This shaft takes power from a toy's mainspring gear to its crank, and passes some on to the speed regulator. Levels in mm along the shaft, from the gear case's outer back.

- Bearings: a 3.3 hole at levels 0 to 1, a 1.7 hole at 4.9 to 5.9.
- Driven by a nylon gear: 40 teeth, module 0.3, 7.2 away, teeth at levels 2.6 to 4.0. This shaft turns five times as fast. That gear's hub, 1.75 radius, lies below its teeth.
- Drives a nylon pinion: 8 teeth, 6.0 away, levels 1.1 to 2.65, four times as fast. Above it on the same axis is a wheel of 4.2 tip radius.
- Crank: outside the case, levels −0.2 to −2.2. Its bore is 3.12 with a flat 1.06 off the axis, and its outer end is countersunk to 4.0, 0.5 deep.

Running torque is 1.8 N mm. If a child pulls the tail, the crank's link pulls sideways with 45 N at level −2.9. 200,000 a year.

The child's pull sizes this part, not the clockwork. At the crank's inner face 45 N acts 2.7 mm out, and the flatted 3.2 mm shaft has a section modulus of about 2.5 mm³. That makes 49 MPa, within the roughly 65 MPa of acetal. The 1.6 mm inner journal answers with about 24 N, which bends the pinion too; this is to be tested.

The ratios ask for 8 teeth towards the spring and 32 towards the regulator. The wheel lies low and the pinion above it, as the neighbours' levels demand. The wheel clears the spring gear's hub by 0.37 mm.

Wheel, pinion and shaft are one injection moulding, so no joint can slip. Acetal runs against nylon on both sides. The flat carries the torque into the crank, and the shaft's end is heat-staked into the countersink, which holds the crank without another piece. The gate sits on that end, where staking melts it away.

The model, in CadQuery:

```python
"""Crank gear. Second shaft of the train; its end is heat-staked over the crank, outside the case."""

import math
import cadquery as cq

PLAY = 0.2  # along the shaft, between the gear case's back and the crank
POINT = 0.2  # on the ends of thin shafts and pins
STAKE_D = 4
STAKE_DEPTH = 0.5
CRANK_T = 2
CASE_WALL = 1
GEAR_ROOM_TOP = 4.9
SPRING_FLOOR = GEAR_ROOM_TOP + CASE_WALL
LOW_LEVEL = 1.25
FACE_W = 1.1
MODULE, PRESSURE_ANGLE, SHIFT, BACKLASH = 0.3, 20, 0.3, 0.06
LONG_TOOTH = 0.07  # on the wheels' tips and off the pinions' roots: the contact ratio stays 1.2 while the centres open by 0.1
CRANK_GEAR_TEETH = 32
PINION_TEETH = 8
PINION_TIP_R = 1.55
JOURNAL_D = 1.6
CRANK_SHAFT_D = 3.2
CRANK_FLAT = 1.1


def polar(r, angle):
    return (r * math.cos(math.radians(angle)), r * math.sin(math.radians(angle)))


def slope(angle):
    return math.tan(math.radians(angle))


def flatted(diameter, flat, z):
    """Section of the crank shaft's end."""
    y = math.sqrt((diameter / 2) ** 2 - flat**2)
    return (
        cq.Workplane("XY", origin=(0, 0, z))
        .moveTo(flat, y)
        .threePointArc((-diameter / 2, 0), (flat, -y))
        .close()
    )


def crank_shaft_head(z):
    """The crank shaft's end as it is melted into the crank's countersink, which is at z."""
    return cq.Workplane(
        obj=cq.Solid.makeCone(STAKE_D / 2, CRANK_SHAFT_D / 2 - 0.1, STAKE_DEPTH, pnt=cq.Vector(0, 0, z))
    )


def gear_outline(teeth, z):
    """Involute teeth, the first on +x; pinions are shifted outward, with radial flanks below the base circle, and wheels inward."""
    pinion = teeth == PINION_TEETH
    shift = SHIFT if pinion else -SHIFT
    pitch = MODULE * teeth / 2
    base = pitch * math.cos(math.radians(PRESSURE_ANGLE))
    root = pitch - MODULE * (1.25 - shift) - (LONG_TOOTH if pinion else 0)
    tip = PINION_TIP_R if pinion else pitch + MODULE * (1 + shift) + LONG_TOOTH
    middle = (base + tip) / 2
    thickness = MODULE * (math.pi / 2 + 2 * shift * slope(PRESSURE_ANGLE)) - BACKLASH / 2

    def involute(r):
        return math.sqrt((r / base) ** 2 - 1) - math.acos(base / r)

    def half(r):
        return math.degrees(thickness / 2 / pitch + involute(pitch) - involute(r))

    outline = cq.Workplane("XY", origin=(0, 0, z)).moveTo(*polar(base, -half(base)))
    for k in range(teeth):
        turn, following = 360 * k / teeth, 360 * (k + 1) / teeth
        outline = (
            outline.threePointArc(polar(middle, turn - half(middle)), polar(tip, turn - half(tip)))
            .lineTo(*polar(tip, turn + half(tip)))
            .threePointArc(polar(middle, turn + half(middle)), polar(base, turn + half(base)))
            .lineTo(*polar(root, turn + half(base)))
            .lineTo(*polar(root, following - half(base)))
        )
        if k < teeth - 1:
            outline = outline.lineTo(*polar(base, following - half(base)))
    return outline.close()


LOW_SHOULDER, HIGH_SHOULDER = CASE_WALL + 0.1, GEAR_ROOM_TOP - 0.1

journals = (
    cq.Workplane("XY", origin=(0, 0, 0.1))
    .circle(JOURNAL_D / 2)
    .extrude(SPRING_FLOOR - 0.2)
    .faces(">Z")
    .edges()
    .chamfer(POINT)
)
crank_shaft = cq.Workplane("XY", origin=(0, 0, -PLAY)).circle(CRANK_SHAFT_D / 2).extrude(LOW_LEVEL + PLAY)
shoulder = cq.Workplane("XY", origin=(0, 0, LOW_SHOULDER)).circle(CRANK_SHAFT_D / 2 + 0.5).extrude(FACE_W)
wheel = gear_outline(CRANK_GEAR_TEETH, LOW_LEVEL).extrude(FACE_W)
pinion = gear_outline(PINION_TEETH, LOW_LEVEL + FACE_W).extrude(HIGH_SHOULDER - LOW_LEVEL - FACE_W)

result = (
    journals.union(crank_shaft)
    .union(flatted(CRANK_SHAFT_D, CRANK_FLAT, -PLAY - CRANK_T).extrude(CRANK_T))
    .union(crank_shaft_head(-PLAY - CRANK_T))
    .union(shoulder)
    .union(wheel)
    .union(pinion)
)
```
